- Closes the back of a small mains-powered bench machine, carries inlet and switch, and lets out the heat of a 40 W motor.
- Positions are (across, up) from the middle of the panel, level with the base's top.
- Base: its 9 mm thick end lies in front of the panel's foot, with M4 threads at (±30, −4.5).
- Cover: fits over the panel; 118 mm wide and 133 mm high inside, upper corners bevelled by 20 mm. Its two M4 nuts at (±48, 100) scatter by about 0.5 mm.
- Inlet at (−31, 24): opening 27.5 × 32 mm, two M3 screws 40 mm apart across.
- Snap-in switch at (36, 24): opening 22 wide × 38.5 mm high.
- M4 earth stud at (52, 56).
- Loads are light: a finger on the switch and a plug pushed home. No finger may get in.
- Quantity: 1,000 a year.

A flat sheet does this job, so I cut it by laser from 2 mm DC01 and powder coat it, with the joint faces masked for the earth connection. All openings come in the same cut.

The outline follows the cover with a gap of 0.6 mm at sides and roof, so the cover drops over without scraping. At the foot an 84 mm wide tab reaches 9 mm down over the base's end, where two M4 screws hold it.

The holes for the cover's nuts are 5.5 mm. That gives an M4 screw 0.75 mm all round, more than the 0.5 mm scatter. The other M4 holes are 4.5 mm.

Warm air leaves through 26 upright slots, 30 × 3 mm, in three rows. Together they open about 2,300 mm², and 3 mm is too narrow for a finger. The lowest row fills the space between inlet and switch. All outer corners have a 2 mm radius.

The model, in build123d:

```python
"""Rear panel. Origin on the outer face, level with the base's top; y is up."""

from build123d import *

WIDTH = 120
HEIGHT = 155
CLEAR = {3: 3.4, 4: 4.5, 5: 5.5}
FOOT_H = 12
BASE_T = 9
BASE_TOP = FOOT_H + BASE_T
COVER_T = 1
COVER_BEVEL = 20
COVER_GAP = 0.3  # above the base
COVER_H = HEIGHT - BASE_TOP
SEAM = 0.6  # between the cover's roof and the end plates
PLATE_W = WIDTH - 2 * COVER_T
PLATE_H = COVER_H - COVER_T - SEAM
SHEET_T = 2
PANEL_TAB_W = 84
PANEL_SCREW_Y = 30
LUG_Y, LUG_H = 48, 100
LUG_SCREW_HOLE = 5.5  # in the panel; takes up the scatter of bending and welding
VENT_L, VENT_W, VENT_PITCH = 30, 3, 7
VENT_ROWS = ((8.5, 24, 4), (0, 66, 11), (0, 104, 11))  # y, height, count
INLET_Y, INLET_H = -31, 24
INLET_CUT = (27.5, 32)
INLET_CORNER = 2
INLET_SCREW_SPAN = 40
SWITCH_Y, SWITCH_H = 36, 24
SWITCH_CUT = (38.5, 22)
BOND_Y = 52
BOND_H = 56


def gable(width, height, bevel, bottom=0):
    """Corners of the housing's section."""
    half = width / 2
    return [(-half, bottom), (half, bottom), (half, height - bevel), (half - bevel, height), (bevel - half, height), (-half, height - bevel)]


TAB_HOLES = [(s * PANEL_SCREW_Y, -BASE_T / 2) for s in (-1, 1)]
LUG_HOLES = [(s * LUG_Y, LUG_H) for s in (-1, 1)]
INLET_HOLES = [(INLET_Y + s * INLET_SCREW_SPAN / 2, INLET_H) for s in (-1, 1)]

with BuildPart() as panel:
    with BuildSketch() as blank:
        Polygon(*gable(PLATE_W - 2 * SEAM, PLATE_H, COVER_BEVEL, COVER_GAP), align=None)
        Rectangle(PANEL_TAB_W, 2 * BASE_T)
        fillet(blank.vertices(), SHEET_T)
        for places, d in (([*TAB_HOLES, (BOND_Y, BOND_H)], CLEAR[4]), (LUG_HOLES, LUG_SCREW_HOLE), (INLET_HOLES, CLEAR[3])):
            with Locations(*places):
                Circle(d / 2, mode=Mode.SUBTRACT)
        for y, height, count in VENT_ROWS:
            with Locations((y, height)), GridLocations(VENT_PITCH, 0, count, 1):
                SlotOverall(VENT_L, VENT_W, rotation=90, mode=Mode.SUBTRACT)
        with Locations((INLET_Y, INLET_H)):
            RectangleRounded(*INLET_CUT, INLET_CORNER, mode=Mode.SUBTRACT)
        with Locations((SWITCH_Y, SWITCH_H)):
            Rectangle(*SWITCH_CUT, rotation=90, mode=Mode.SUBTRACT)
    extrude(amount=SHEET_T)

result = panel.part
```
